Needed: the driven wheel of the spur stage that turns a robot's column on its base, 1,000 a year. It sits on the hollow crank of a reducer. Axial sizes count from the crank's end face, away from the reducer, in mm.

- Crank: end Ø66 outside, Ø48 inside, eight M5 threads on Ø57.
- A fixed cable tube of Ø45 passes through the middle.
- Pinion: 23 teeth, module 2, 20°, 90 from the crank's axis, teeth from −3 to 18.
- Ratio: 2.9 to 1.
- Housing: wall at radius 77, ceiling at 21.
- Peak torque 25 N m, at up to 1,500 rpm, reversing constantly.
- Play in the mesh: no more than 0.2 for the life of the arm.
- Runs in gear oil.

A centre distance of 90 mm with a 23-tooth pinion gives 67 teeth, and a tip diameter of 138 mm. The tooth force is only 25 / 0.067 = 370 N, so strength doesn't decide the steel. Wear does, because worn flanks would add play. I use 16MnCr5, turned, drilled, hobbed and case-hardened. Each tooth is 0.09 mm thin, which with an equally thinned pinion gives 0.18 mm of play. But errors of the seats and run-out shift this by up to 0.1 mm either way, so with that pinion in every arm the play could reach 0.28 mm, 0.08 over the limit, before any wear. Thicker teeth in every arm are no cure: at the other extreme, with 0.05 more taken by hardening, only 0.03 is left. So I ask the pinion's designer for six pinions, sorted after hardening: this one, and five whose teeth are thicker by 0.03 to 0.15 mm, in steps of 0.03. The thickest brings 0.28 down to 0.13 mm. The play of each arm is measured with the thinnest, and the arm is given the one that keeps it between 0.03 and 0.15 mm all round, which leaves 0.05 for wear. No pinion evens out run-out. Of the 0.12 mm between those bounds a step takes 0.03, so the play may swing by 0.09 in turning. The run-outs of wheel and pinion, measured as mounted, may therefore add up to 0.12 mm at most (0.12 × 2 × tan 20° = 0.09).

The rim is 18 mm wide and lies within the pinion's 21, so small axial errors don't shorten the contact. The web behind it is thinner, and only 8 mm at the screws.

A recess of Ø66, 2 mm deep, centres the wheel on the outside of the crank. It is ground after hardening, since run-out there would use up the play. The Ø48 bore clears the cable tube by 1.5 mm all round.

CAD program (build123d, mm):

```python
"""A1 gear wheel. The crank's end face lies at z = -26, and -z leads away from the reducer."""

import math
from typing import NamedTuple
from build123d import *

# Each tooth of the wheel is thinned by BACKLASH; the pinion's tooth thickness is matched to each arm
MODULE, WHEEL_FROM, WHEEL_TO, BACKLASH = 2, 24, 42, 0.09
A1_TEETH = (23, 67)
CASE_T, OUTPUT_T, CRANK_END = 43, 49, 26
PITCH = {3: 0.5, 4: 0.7, 5: 0.8, 6: 1, 8: 1.25, 10: 1.5}
CLEARANCE = {3: 3.4, 4: 4.5, 5: 5.5, 6: 6.6, 8: 9}
HEAD = {3: (5.5, 2.5), 4: (7, 3), 5: (8.5, 4), 6: (10, 5), 8: (13, 6)}
X, Y, Z, ORIGIN = Vector(1, 0, 0), Vector(0, 1, 0), Vector(0, 0, 1), Vector(0, 0, 0)
CUT, KEEP = Mode.SUBTRACT, Mode.INTERSECT


def facing(at, way):
    """The plane through at that looks along way."""
    across = Y if abs(way.X) > 0.9 else X
    return Plane(at, x_dir=across - way * across.dot(way), z_dir=way)


def polar(radius, angle, centre=(0, 0)):
    return (centre[0] + radius * math.cos(math.radians(angle)), centre[1] + radius * math.sin(math.radians(angle)))


def circle_of(at, way, radius, angles, start=0):
    """Points on a bolt circle: a number of them, evenly spaced, or one at each angle."""
    angles = [360 * k / angles for k in range(angles)] if isinstance(angles, int) else angles
    return [facing(at, way).from_local_coords(polar(radius, start + a)) for a in angles]


def outline(points, radius=0):
    """A polygon with round corners."""
    if sum(a[0] * b[1] - a[1] * b[0] for a, b in zip(points, [*points[1:], points[0]])) < 0:
        points = points[::-1]
    with BuildSketch() as sketch:
        Polygon(*points, align=None)
        if radius:
            fillet(sketch.vertices(), radius)
    return sketch.sketch


def pad(sketch, plane, height, draft=0, mode=Mode.ADD):
    """Extrudes a sketch from a plane, against its normal if height is negative."""
    face = plane * sketch.face()
    way = plane.z_dir * math.copysign(1, height)
    return extrude(face if face.normal_at().dot(way) > 0 else -face, abs(height), dir=way, taper=draft, mode=mode)


def level(z):
    return Plane.XY.offset(z)


def turned(profile, at=ORIGIN, way=Z, mode=Mode.ADD):
    """Revolves (radius, height) corners about an axis; a third number rounds that corner."""
    with BuildSketch() as section:
        add(outline([p[:2] for p in profile]))
        for r, h, radius in (p for p in profile if len(p) == 3):
            fillet(section.vertices().sort_by_distance((r, h, 0))[0], radius)
    return revolve(facing(at, way).location * (Plane.XZ * section.sketch), Axis(at, way), mode=mode)


class Holes(NamedTuple):
    """Like holes that start at points on a face looking along way. kind: drill (through), blind, flat (bottom), fit (H7) or tap."""

    points: list
    way: Vector
    d: float
    depth: float
    kind: str = "drill"
    fine: float = 0
    drilled: float = 0
    lead: float = 0

    @property
    def pitch(self):
        return self.fine or PITCH[self.d]

    @property
    def core_depth(self):
        return self.drilled or self.depth + 2 * self.pitch

    def section(self):
        r = self.d / 2
        corners = [(0, 0), *([(r + self.lead, 0), (r, -self.lead)] if self.lead else [(r, 0)]), (r, -self.depth)]
        if self.kind == "blind":
            return [*corners, (0, -self.depth - 0.6 * r)]
        if self.kind != "tap" and not self.drilled:
            return [*corners, (0, -self.depth)]
        core = r - (self.pitch / 2 if self.kind == "tap" else 0.1)
        return [*corners, (core, -self.depth), (core, -self.core_depth), (0, -self.core_depth - core * math.tan(math.radians(20)))]

    def threads(self):
        return [{"male": False, "d": self.d, "pitch": self.pitch, "from": list(p), "to": list(Vector(p) - self.way * self.depth)} for p in self.points]


def drill(*patterns):
    for holes in patterns:
        tool = Solid.revolve(Face(Wire.make_polygon([(r, 0, h) for r, h in holes.section()])), 360, Axis.Z)
        add([tool.moved(facing(p, holes.way).location) for p in holes.points], mode=CUT)


class Bolts(NamedTuple):
    """Socket cap screws whose heads bear at points and look along way; grip is the thickness that they clamp."""

    points: list
    way: Vector
    size: int
    length: int
    grip: float

    def clear(self, depth=0):
        return Holes(self.points, self.way, CLEARANCE[self.size], depth or self.grip)

    def tapped(self, through=0):
        depth = through or math.ceil(self.length - self.grip + 1.5 * PITCH[self.size])
        return Holes([Vector(p) - self.way * self.grip for p in self.points], self.way, self.size, depth, "tap")

    def seats(self, height):
        return Holes([Vector(p) + self.way * height for p in self.points], self.way, HEAD[self.size][0] + 1, height, "flat")

    def moved(self, place):
        return self._replace(points=[spot(place, p) for p in self.points], way=heading(place, self.way))

    def places(self, frame=Location()):
        return [frame * facing(p, self.way).location for p in self.points]


def spot(place, point):
    return (place * Pos(Vector(point))).position


def heading(place, way):
    return spot(place, way) - place.position


class Cycloid(NamedTuple):
    d: float
    spigot: float
    output_d: float
    pins: int
    pin_circle: float
    pin_d: float
    throw: float
    post_circle: float
    post_d: float
    journal: float
    cam: float
    bore: float
    case_bolts: Bolts
    output_bolts: Bolts


LARGE_GEAR = Cycloid(198, 166, 140, 42, 158, 6, 1.2, 114, 16, 66, 80, 48,
                     Bolts(circle_of(Z * CASE_T, Z, 91, 32), Z, 6, 55, CASE_T), Bolts(circle_of(Z * (OUTPUT_T + 27), Z, 59.5, 24), Z, 8, 40, 27))
WHEEL_BOLTS = Bolts(circle_of(Z * -34, -Z, 28.5, 8), -Z, 5, 16, 8)


def spur_outline(teeth):
    """Involute teeth, 20 degrees, with one tooth on +x."""
    pitch_r, angle = MODULE * teeth / 2, math.radians(20)
    base_r, root_r, tip_r = pitch_r * math.cos(angle), pitch_r - 1.25 * MODULE, pitch_r + MODULE

    def half(r):
        a = math.acos(min(base_r / r, 1))
        return math.degrees((math.pi * MODULE / 2 - BACKLASH) / (2 * pitch_r) + math.tan(angle) - angle - math.tan(a) + a)

    start = max(base_r, root_r)
    radii = [start + (tip_r - start) * f for f in (0, 0.1, 0.3, 0.6, 1)]
    edges = []
    for k in range(teeth):
        mid, step = 360 * k / teeth, 360 / teeth
        for hand in (-1, 1):
            edges.append(Edge.make_spline([Vector(polar(r, mid + hand * half(r))) for r in radii]))
            if start > root_r:
                edges.append(Edge.make_line(polar(root_r, mid + hand * half(start)), polar(start, mid + hand * half(start))))
        edges.append(Edge.make_three_point_arc(*[polar(tip_r, mid + f * half(tip_r)) for f in (-1, 0, 1)]))
        edges.append(Edge.make_three_point_arc(*[polar(root_r, mid + a) for a in (half(start), step / 2, step - half(start))]))
    return Face(Wire(edges))


def wheel_profile(teeth, spare=0):
    tip, pilot = MODULE * (teeth + 2) / 2, LARGE_GEAR.journal / 2
    return [(24, -CRANK_END), (pilot, -CRANK_END), (pilot, -WHEEL_FROM - 0.5), (pilot + 0.5, -WHEEL_FROM), (tip + spare, -WHEEL_FROM),
            (tip + spare, -WHEEL_TO), (tip - 13, -WHEEL_TO), (tip - 16, -34), (24, -34)]


teeth = A1_TEETH[1]

with BuildPart() as wheel:
    turned(wheel_profile(teeth, 1))
    pad(spur_outline(teeth), level(0), -50, mode=KEEP)
    drill(WHEEL_BOLTS.clear())

result = wheel.part
```
